- Two of these hang the interior of a wall-mounted lighting panel in its box, one at the top and one at the bottom: 6,000 a year.
- Datum: the panel's middle, X right, Z up, in mm.
- Box side: M6 studs at X ±125, Z ±460. A nut on each stud forms a seat 5.2 in front of the box's back wall. A 12 mm washer and a second nut go on from the front.
- Interior side: a sheet-steel pan lies in front of the bracket, with M6 bolts at X ±55, Z ±424. Their heads, 4 high, sit behind the bracket.
- Load: the interior with its breakers, about 12 kg. Breakers are also pressed toward the wall when they are fitted, and the bolt heads must not touch it.
- The bracket is part of the earth path from pan to box.
- Dry indoor air, up to 40 °C.

The studs stand 250 mm apart and the pan's bolts only 110 mm, so the bracket is a beam across the box. Weight is no difficulty: 12 × 9.81/4 = 29 N a stud, acting in the plane of the sheet. The push toward the wall matters more, because only 5.2 − 4 = 1.2 mm is free behind the bolt heads.

A flat strip 65 mm high and 1.5 mm thick has a second moment of area of 65 × 1.5³/12 = 18 mm⁴. One 16 mm flange along the outer edge raises that to about 1,500 mm⁴. The flange points forward and stands 13 mm from the studs' axes, which leaves room for a socket on the nuts.

The bracket is 280 mm wide, 15 mm past each stud. Stud holes are 7 mm, to take up the studs' position error; bolt holes are 6.6 mm. The pattern is symmetrical, so one piece serves both ends.

It is punched on a turret and bent once. Bare galvanised steel conducts at the joints.

The part in CadQuery (millimetres):

```python
"""Pan bracket. An angle across two of the box's studs.

Origin midway between the pan's bolts, on the face toward the wall; X along the bracket, Y toward the studs, Z to the front.
"""

import cadquery as cq

M6_HOLE = 6.6
STUD_PITCH = (250, 920)
BRACKET_T, BRACKET_W = 1.5, 280
BRACKET_MARGIN, BRACKET_FLANGE = 14, 16
BRACKET_BOLT_X, BRACKET_BOLT_Z, STUD_HOLE = 55, 424, 7

stud_y = STUD_PITCH[1] / 2 - BRACKET_BOLT_Z
back = stud_y + BRACKET_MARGIN + BRACKET_T / 2  # outer face of the flange
bend = 2 * BRACKET_T  # outer radius of the bend

bracket = (
    cq.Workplane("YZ")
    .moveTo(-BRACKET_MARGIN, 0)
    .lineTo(back - bend, 0)
    .tangentArcPoint((back, bend), relative=False)
    .lineTo(back, BRACKET_FLANGE)
    .lineTo(back - BRACKET_T, BRACKET_FLANGE)
    .lineTo(back - BRACKET_T, bend)
    .tangentArcPoint((back - bend, BRACKET_T), relative=False)
    .lineTo(-BRACKET_MARGIN, BRACKET_T)
    .close()
    .extrude(BRACKET_W / 2, both=True)
)

bolt_holes = (
    cq.Workplane("XY")
    .pushPoints([(-BRACKET_BOLT_X, 0), (BRACKET_BOLT_X, 0)])
    .circle(M6_HOLE / 2)
    .extrude(BRACKET_T)
)
stud_holes = (
    cq.Workplane("XY")
    .pushPoints([(-STUD_PITCH[0] / 2, stud_y), (STUD_PITCH[0] / 2, stud_y)])
    .circle(STUD_HOLE / 2)
    .extrude(BRACKET_T)
)

result = bracket.cut(bolt_holes).cut(stud_holes)
```
